Design the piece that couples a carriage to its lead screw and lets go when the user turns a knob. It is meant to wear before the screw does.

From the screw axis, in mm: the screw is M10 x 1 steel, greased. The carriage has a pocket 17 long along the screw and 14 high, reaching from 1.5 on the near side to 40.5 on the far side. Seen along the screw, its corners have a radius of 3.5; a removable cover closes its back. A vertical crank turns half a turn about an axis 31 to the far side; its 5.5 pin has a throw of 2 and stands nearest the screw when engaged. On the way it swings toward the front. This piece must stop the pin at both ends of the half turn.

Thrust is 210 N, toward the front wall of the pocket, and must not load the crank. For replacement the piece slides out to the back with the crank in place. 1,000 a year.

Brass wears before a steel screw and mills quickly, so the nut is C360. The M10 x 1 thread is tapped in the solid; milling the outline then opens it.

The body starts 2 mm from the axis, so the thread wraps about 133 degrees of the screw. Over 16.85 mm that is roughly 100 mm² of flank, or 2 MPa at 210 N. The crank's 4 mm stroke lifts it fully clear.

A yoke 5.54 mm wide takes the pin and is open to the front, so the nut can leave to the back. Its floor lies 2.825 mm behind the middle and stops the 2.75 mm pin radius at both dead centres. The extra 0.075 mm lets the thrust seat the nut on the pocket's wall, not on the pin. The body has 0.15 mm of play along the screw and 0.2 mm in height.

The part in build123d (millimetres):

```python
"""Half nut. Open toward the screw, so that it slides out backward once it is freed. The floor of its yoke stops the crank at both dead centres."""

from build123d import *

LEAD_IN = 0.5
EDGE = 0.4
SCREW_D = 10
SLOT_W = 17
SLOT_TOP = 7
NUT_FROM, NUT_TO, NUT_PLAY, NUT_FLOAT, NUT_R = 2, 36, 0.15, 0.2, 4
CAM_Y = 31
CAM_D = 5.5
CAM_THROW = 2
CAM_PLAY = 0.04
YOKE_Y = CAM_Y - CAM_THROW
YOKE_W = CAM_D + CAM_PLAY
YOKE_FLOOR = (CAM_D + NUT_PLAY) / 2  # the thrust seats the nut on the pocket's wall, not on the crank


def through(sketch, plane, depth):
    """Cuts a flat pattern that far to both sides of a plane."""
    extrude(plane * sketch, amount=depth, both=True, mode=Mode.SUBTRACT)


def round_holes(places, d):
    with BuildSketch() as holes:
        with Locations(*places):
            Circle(d / 2)
    return holes.sketch


def nut_outline():
    with BuildSketch() as outline:
        with Locations(((NUT_FROM + NUT_TO) / 2, 0)):
            Rectangle(NUT_TO - NUT_FROM, 2 * SLOT_TOP - NUT_FLOAT)
        fillet(outline.vertices().group_by(Axis.X)[-1], NUT_R)
        fillet(outline.vertices().group_by(Axis.X)[0], 1)
    return outline.sketch


side, half, c = (SLOT_W - NUT_PLAY) / 2, YOKE_W / 2, LEAD_IN
with BuildPart() as nut:
    extrude(Plane.YZ * nut_outline(), amount=side, both=True)
    chamfer(nut.edges().group_by(Axis.X)[0] + nut.edges().group_by(Axis.X)[-1], EDGE)
    with BuildSketch() as yoke:
        with Locations((0, YOKE_Y)):
            Polygon((-YOKE_FLOOR, -half), (side - c, -half), (side, -half - c), (side, half + c), (side - c, half), (-YOKE_FLOOR, half), align=None)
    extrude(amount=SLOT_TOP, both=True, mode=Mode.SUBTRACT)
    through(round_holes([(0, 0)], SCREW_D), Plane.YZ, SLOT_W)

result = nut.part
```
